A turning catch holds the rear edge of a pool robot's bottom cover, and a finger opens it by a quarter turn. Its pivot is a 6 mm peg that hangs from a frame bar, whose underside is at z = 27, down to z = 18.8; an ST2.9 screw with a 9 mm washer closes the peg's end, and a rubber ring of 6 x 2 mm round its root is to give friction. Measured from the pivot towards the robot's centre, the cover's ledge begins at 13.6 mm and ends at 18.6 mm, with its underside at z = 22.1. Two 5 mm stop pins reach down from the bar to z = 23, 10 mm from the pivot: one 5.5 mm outward and 8.4 mm forward, the other 8.4 mm inward and 5.5 mm rearward. It must stay above z = 10 to clear the pool floor. Load on the ledge is up to 70 N, under chlorinated water; 20,000 a year.

Holding the cover and limiting the turn happen at different heights, so the lever has two arms at right angles. It is acetal, which turns on a plain peg without grease, and it comes from a simple two-plate mould.

The long arm reaches 18 mm from the pivot and laps the ledge by 4.4 mm. Its top is at z = 21.75, so it slides under the ledge with 0.35 mm to spare and passes below the stop pins. It is about 4.3 mm wide and 6.75 mm high. With 70 N at its very tip, 11 mm from the hub, the stress is 770/32.6 = 24 MPa.

The short arm is 12 mm long and 6 mm wide, and rises to z = 25.6, between the pins. It meets one pin when shut and the other after 90 degrees.

The hub is 14 mm across. A seat in its top squeezes the rubber ring by 0.4 mm against the bar, so the lever stays where it is put. A recess below hides washer and screw.

The model, in FreeCAD:

```python
"""Left lever."""

import math
import FreeCAD as App
import Part
from FreeCAD import Vector

DRAFT = 1.0
BAR_Z = 27
LEVER_Z = (15, 22, 26.2)
LEVER_D = 14
LEVER_ARMS = (18, 12)
LEVER_W = 6
LEVER_PIN_D = 6
FRICTION_CORD = 2
FRICTION_GAP = 1.6


def slope(angle):
    return math.tan(math.radians(angle))


def outline(length, half, z, r, inset=0):
    """An arm along +x from the origin, moved in by inset, with corners of radius r at its far end."""
    x0, x1, y, r = inset, length - inset, half - inset, r - inset
    sag = r * (1 - math.sqrt(0.5))
    a, b = Vector(x0, -y, z), Vector(x1 - r, -y, z)
    c, d = Vector(x1, -y + r, z), Vector(x1, y - r, z)
    e, f = Vector(x1 - r, y, z), Vector(x0, y, z)
    return Part.Wire([
        Part.makeLine(a, b),
        Part.Arc(b, Vector(x1 - sag, -y + sag, z), c).toShape(),
        Part.makeLine(c, d),
        Part.Arc(d, Vector(x1 - sag, y - sag, z), e).toShape(),
        Part.makeLine(e, f),
        Part.makeLine(f, a),
    ])


def arm(length, half, z0, z1, r, draft=DRAFT):
    """The outline at z0, drawn to z1 with draft: it narrows on the way."""
    inset = (z1 - z0) * slope(draft)
    return Part.makeLoft([outline(length, half, z0, r), outline(length, half, z1, r, inset)], True, True)


def cone(at, z0, z1, d, draft=DRAFT):
    """A boss or hole of diameter d at z0 that runs to z1 with draft."""
    length = abs(z1 - z0)
    return Part.makeCone(d / 2, d / 2 - length * slope(draft), length, Vector(*at, z0), Vector(0, 0, z1 - z0))


def make_lever_left():
    """The long arm reaches under a ledge of the cover; the short one runs between two stops."""
    (z0, z1, z2), half = LEVER_Z, LEVER_W / 2
    long_arm = arm(LEVER_ARMS[0], half - 0.8, z0, z1 - 0.25, 1.5)
    short_arm = arm(LEVER_ARMS[1], half + 0.1, z0, z2 - 0.6, 2.5, draft=0.6)
    short_arm.rotate(Vector(0, 0, 0), Vector(0, 0, 1), -90)
    lever = cone((0, 0), z0, z2, LEVER_D).multiFuse([long_arm, short_arm]).removeSplitter()

    lever = lever.cut(cone((0, 0), z0, z0 + 3.8, 9.6))
    lever = lever.cut(Part.makeCylinder((LEVER_PIN_D + 0.3) / 2, z2 - z0, Vector(0, 0, z0)))
    lever = lever.cut(cone((0, 2.8 - LEVER_ARMS[1]), z2, z0 + 2, 2.6))
    lever = lever.cut(cone((0, 0), z2, BAR_Z - FRICTION_GAP, LEVER_PIN_D + 2 * FRICTION_CORD + 1))  # seat of the friction ring
    return lever.removeSplitter()


result = make_lever_left()
Part.show(result)
```
